A scrubber's dirty-water tank is lifted off and carried to the sink by one hand, and needs a handle. The tank has a flat upright land, 42 mm wide and 76 high. Measured from the land's lower edge and its middle, four M4 threaded inserts sit at heights 27 and 43, 13 mm to either side; their rims stand 0.5 mm proud. Above the land is a rubber drain cap, 50 mm across, centred at height 107 and standing 22 mm out. It sits 12 mm deep on its neck and must still pull off. On the machine the tank leans back 28 degrees, and the handle should lie level then. Full, the tank weighs a little over 5 kg; allow 150 N for a swinging lift. Hands are wet and often gloved. Annual need: 500 pieces.

A hand needs a closed loop that won't slip, so the handle is a ring with an opening 140 mm long and 40 high. Four gloved fingers need about 110 by 40, and over the opening's first 30 mm the drain cap leaves the hand no room. An opening 75 mm long and 24 high would miss that by 65 mm in length and 16 in height. Finger humps on its lower edge would leave only 20 mm, so that edge is plain. It is tilted 28 degrees against the land, which makes it level on the leaning machine. Its upper edge is cut away near the tank, 3 mm below the drain cap. The cut runs to 39 mm from the land, where it reaches the top of the upper bar. If it ended at 30 mm, the cap, pulled straight, would meet the handle after 8.5 mm, and it needs 12. Beyond the cut the bar's top is straight, because a peak left there would stand 10 mm high under the palm. That leaves the bar its full 11 mm and gives the cap 23 mm.

I mould it in ABS, parted along its middle plane. A solid 12 mm bar would sink and cool slowly, so both sides are pocketed down to a 2.5 mm web with a 2.2 mm rim and ribs. If the upper bar takes 150 N at its middle, fixed at both ends, it sees 150 × 140 / 8 = 2,625 N mm. But only the tank holds the loop. Half the load reaches its outer end and bends both bars, which adds 75 / 2 × 140 / 2 = 2,625 N mm where the bar leaves the tank. Its section is about 200 mm³, so the 5,250 N mm together make 26 MPa, below the 40 or so at which ABS yields. The bar is deeper there than this section, so the sum is on the safe side.

A foot 38 mm wide and 4 thick spreads the load over the four inserts. Its 4.5 mm holes run across the mould's opening, so they are drilled afterwards.

CAD program (FreeCAD, mm):

```python
"""Tank handle, drawn in the tank's place: the land's face is at x = 124, its lower edge at z = 490, its middle at y = 0.
x points away from the tank, z up the land."""

import math

import FreeCAD as App
import Part
from FreeCAD import Vector

CLEAR = {3: 3.4, 4: 4.5, 5: 5.5, 6: 6.6, 8: 9}  # clearance holes
DRAFT, PIN_DRAFT = 1, 0.55
WALL = 2.5  # moulded wall
LEAN = 28
LAND_X, LAND_Z, LAND_W = 124, (490, 566), 42  # seat of the tank's handle
HANDLE_W, HANDLE_FOOT, FOOT_Z = 12, 4, (511, 539)
HANDLE_SCREWS = [(y, z) for y in (-13, 13) for z in (FOOT_Z[0] + 6, FOOT_Z[1] - 6)]


def outline(points, y, inset):
    """A polygon of (x, z) points, counter-clockwise, with its sides moved in by inset; a third number rounds that corner."""
    corners = []
    for i, p in enumerate(points):
        before, after = points[i - 1], points[(i + 1) % len(points)]
        d1 = Vector(p[0] - before[0], 0, p[1] - before[1]).normalize()
        d2 = Vector(after[0] - p[0], 0, after[1] - p[1]).normalize()
        n1, n2 = Vector(-d1.z, 0, d1.x), Vector(-d2.z, 0, d2.x)
        corner = Vector(p[0], y, p[1]) + (n1 + n2) * (inset / (1 + n1.dot(n2)))
        if len(p) > 2:
            turn = math.atan2(d1.x * d2.z - d1.z * d2.x, d1.dot(d2))
            r = math.copysign(p[2], turn) - inset  # negative in a hollow corner
            t = r * math.tan(turn / 2)
            start, end = corner - d1 * t, corner + d2 * t
            centre = start + n1 * r
            middle = centre + (corner - centre).normalize() * abs(r)
            corners.append((start, middle, end))
        else:
            corners.append((corner,))
    edges = []
    for i, c in enumerate(corners):
        if len(c) == 3:
            edges.append(Part.Arc(*c).toShape())
        edges.append(Part.LineSegment(c[-1], corners[(i + 1) % len(corners)][0]).toShape())
    return Part.Wire(edges)


def drafted(points, y, height, angle, inset=0):
    """The outline extruded along y from y; it narrows by angle, or widens if that is negative."""
    far = inset + abs(height) * math.tan(math.radians(angle))
    return Part.makeLoft([outline(points, y, inset), outline(points, y + height, far)], True, True)


def bores(shape, starts, way, d, length):
    """Holes that run one way from these points."""
    return shape.cut([Part.makeCylinder(d / 2, length, p, way) for p in starts])


def handle_moulding():
    loop = App.Placement(Vector(LAND_X, 0, 521), App.Rotation(Vector(0, -1, 0), LEAN)).toMatrix()  # level when the tank leans
    outer = [(-30, -38), (177, -38, 20), (177, 24, 20), (57, 24, 8), (-30, 70)]  # near the tank its top runs 3 mm below the drain cap, the way that the cap pulls off
    grip = [(26, -27, 6), (166, -27, 8), (166, 13, 10), (34, 13, 6)]  # for four gloved fingers, beyond the 30 mm that the cap takes
    land = [(LAND_X, LAND_Z[0]), (300, LAND_Z[0]), (300, 640), (LAND_X, 640)]

    def side(y, height, inset=0):
        body = drafted(outer, y, height, DRAFT, inset).transformed(loop)
        body = body.common(drafted(land, y, height, DRAFT, inset))
        return body.cut(drafted(grip, y, height, -DRAFT, -inset).transformed(loop))

    # pockets between a rim and its ribs
    top, depth = HANDLE_W / 2, (HANDLE_W - WALL) / 2
    bars = [(x - 0.9, -100, x + 0.9, 100) for x in range(6, 161, 14)] + [(-200, -0.9, 200, 0.9)]
    ribs = [
        drafted([(x0, z0), (x1, z0), (x1, z1), (x0, z1)], top, -depth, -DRAFT).transformed(loop)
        for x0, z0, x1, z1 in bars
    ]
    pockets = side(top, -depth, 2.2).cut(ribs)
    pockets = [
        s for s in pockets.Solids
        if any(f.Area > 25 and f.CenterOfMass.y > top - 0.01 for f in s.Faces)
    ]

    half = side(0, HANDLE_W / 2).cut(pockets)
    foot = [(LAND_X, FOOT_Z[0]), (LAND_X + HANDLE_FOOT, FOOT_Z[0]), (LAND_X + HANDLE_FOOT, FOOT_Z[1]), (LAND_X, FOOT_Z[1])]
    half = half.fuse(drafted(foot, 0, LAND_W / 2 - 2, PIN_DRAFT)).removeSplitter()
    return half.fuse(half.mirror(Vector(0, 0, 0), Vector(0, 1, 0))).removeSplitter()


handle = handle_moulding()
handle = bores(handle, [Vector(LAND_X, y, z) for y, z in HANDLE_SCREWS], Vector(1, 0, 0), CLEAR[4], HANDLE_FOOT)

result = handle
Part.show(result)
```
